Until a fibre plug is first used, its polished tip needs a cover that fingers can pull off and push back on, and that never touches the glass. The tip belongs to a ceramic ferrule 2.499 mm across, chamfered over its first 0.5 mm to a 1.9 mm end face with the glass at its centre. Measured back from that end face, the plug's housing begins at 1.8 mm and leaves a round space of 4.8 mm diameter about the ferrule, with a floor at 7.3 mm; the ferrule is sprung and can be pushed back 0.8 mm with the cover on it. Yearly need: 800,000.

The cover holds on the ferrule's side and stops on its chamfer. It is moulded in polypropylene, soft enough to grip ceramic without harm.

The bore is 2.6 mm, a loose fit, and three small ribs inside it stand on a 2.3 mm circle. Each is crushed by about 0.1 mm, so the grip depends little on moulding tolerance. The bore narrows to seat on the chamfer, and a pocket 0.5 mm deep and 1.9 mm across keeps the plastic off the glass.

The 4.2 mm stem clears the housing by 0.3 mm a side and reaches 6.0 mm behind the tip. With the ferrule pushed back it stands at 6.8 mm, still short of the floor.

A head 6.0 mm across and 2.0 mm thick leaves a gap of about 2 mm in front of the housing for a fingernail. The mould parts on the head's rim.

The part in OpenSCAD (millimetres):

```openscad
/* Dust cap. It seats on the ferrule's chamfer clear of the glass; three crush ribs grip, and are drawn uncrushed.
   The head's front face is on z = 0 and +z runs toward the plug; the ferrule's end face lies at z = 2.5. */

$fn = 96;

DRAFT = 0.5;
SLOPE = tan(DRAFT);
FERRULE_D = 2.499;
TIP_D = 1.9;
TIP_CONE = 0.5;
CAP_D = 6.0;
CAP_HEAD = 2.0;
CAP_PARTING = 1.4;
CAP_STEM = 4.2;
CAP_L = 8.5;
CAP_BORE = 2.6;
CAP_END = 2.0;
CAP_FILLET = 0.3;
CRUSH_D = 2.3;
CRUSH_R = 0.25;
CRUSH_L = 1.3;
CAP_Z = -2.5;

head = CAP_D / 2;
stem = CAP_STEM / 2;
bore = CAP_BORE / 2;
tip = -CAP_Z;
rib_l = TIP_CONE + CRUSH_L;

// The front edge's fillet is tangent to the front face and to the head's leaning side.
lean = atan(0.03 / CAP_PARTING);
fillet_x = head - 0.03 + CAP_FILLET * (tan(lean) - 1 / cos(lean));
fillet_steps = 24;
front_edge = [
    for (i = [0 : fillet_steps])
        let (a = -90 + (90 - lean) * i / fillet_steps)
        [fillet_x + CAP_FILLET * cos(a), CAP_FILLET * (1 + sin(a))]
];

// A round solid from its (radius, z) outline.
module turned(outline) {
    rotate_extrude() polygon(outline);
}

module cap() {
    turned(concat(
        [[0, 0]],
        front_edge,
        [
            [head, CAP_PARTING],
            [head - 0.02, CAP_HEAD - 0.2],
            [stem, CAP_HEAD + 0.1],
            [stem - SLOPE * CAP_L, CAP_L],
            [bore + 0.2, CAP_L],
            [bore, CAP_L - 0.5],
            [bore, tip + TIP_CONE * (CAP_BORE - TIP_D) / (FERRULE_D - TIP_D)],
            [TIP_D / 2, tip],
            [TIP_D / 2, CAP_END],
            [0, CAP_END]
        ]
    ));
}

module rib() {
    turned([
        [0, 0],
        [CRUSH_R, 0],
        [CRUSH_R, rib_l],
        [CRUSH_R / 5, rib_l + 2 * CRUSH_R],
        [0, rib_l + 2 * CRUSH_R]
    ]);
}

module ribs() {
    for (a = [0 : 120 : 240])
        rotate(a) translate([CRUSH_D / 2 + CRUSH_R, 0, tip]) rib();
}

union() {
    cap();
    ribs();
}
```
